The front of a floor robot rests on one swivelling caster, and this is its roller. It turns on a fixed steel axle, 3 mm in diameter and 12 above the floor, between fork cheeks 25.6 apart at their foot and 25.5 at the axle. The fork's roof lies 25.2 above the floor and its front edge 13.2 ahead of the axle. The roller carries about 6 N at 0.3 m/s, over hard floors that it must not scratch, and has to let the fork swivel easily. Hair and dust get in, and the owner takes it out to clean it. One to a robot, 500,000 a year.

The axle's height fixes the diameter at 24, which leaves about 1.2 to the fork's roof and front.

Acetal runs dry on a steel axle and is smooth on floors, so no bush is needed. The tread is a barrel 20 wide, with its edges 1.8 lower than its middle. It touches the floor near the middle, so it scrubs little as the fork swivels, and no edge digs in.

A solid barrel would shrink unevenly. It is cored from both ends to a 2.2 web, with a rim that thins to 1.4 at the edges. The hub reaches out to 24.8, so it guides the roller between the cheeks with just over 0.3 on each side. The bore is 3.1 in the middle and opens to 3.36 at its ends, as draft for two core pins.

CAD program (FreeCAD, mm):

```python
"""Caster roller."""

import FreeCAD as App
import Part
from FreeCAD import Vector

CASTER_D = 24
CASTER_W = 20
CASTER_CROWN = 1.8
CASTER_WEB = 1.1
FORK_MOUTH = 12.8


def turned(profile):
    """A profile, as a face in the XZ plane, revolved about Z."""
    solid = profile.revolve(Vector(0, 0, 0), Vector(0, 0, 1), 360)
    return solid.rotated(Vector(0, 0, 0), Vector(0, 0, 1), 97)


def make_caster_roller():
    """A barrel, cored from both ends; its hub reaches out to the fork's cheeks. The axle runs along z here, and the origin is the roller's middle."""
    r, half, hub = CASTER_D / 2, CASTER_W / 2, FORK_MOUTH - 0.4
    side = [(1.55, 1.4), (1.68, hub), (2.6, hub), (2.7, half), (3.4, half), (3.6, CASTER_WEB), (r - 3.4, CASTER_WEB), (r - 3.2, half), (r - CASTER_CROWN, half)]
    points = [Vector(a, 0, -b) for a, b in side[::-1]] + [Vector(a, 0, b) for a, b in side]
    crown = Part.Arc(points[-1], Vector(r, 0, 0), points[0]).toShape()
    profile = Part.Wire(Part.makePolygon(points).Edges + [crown])
    return turned(Part.Face(profile))


result = make_caster_roller()
Part.show(result)
```
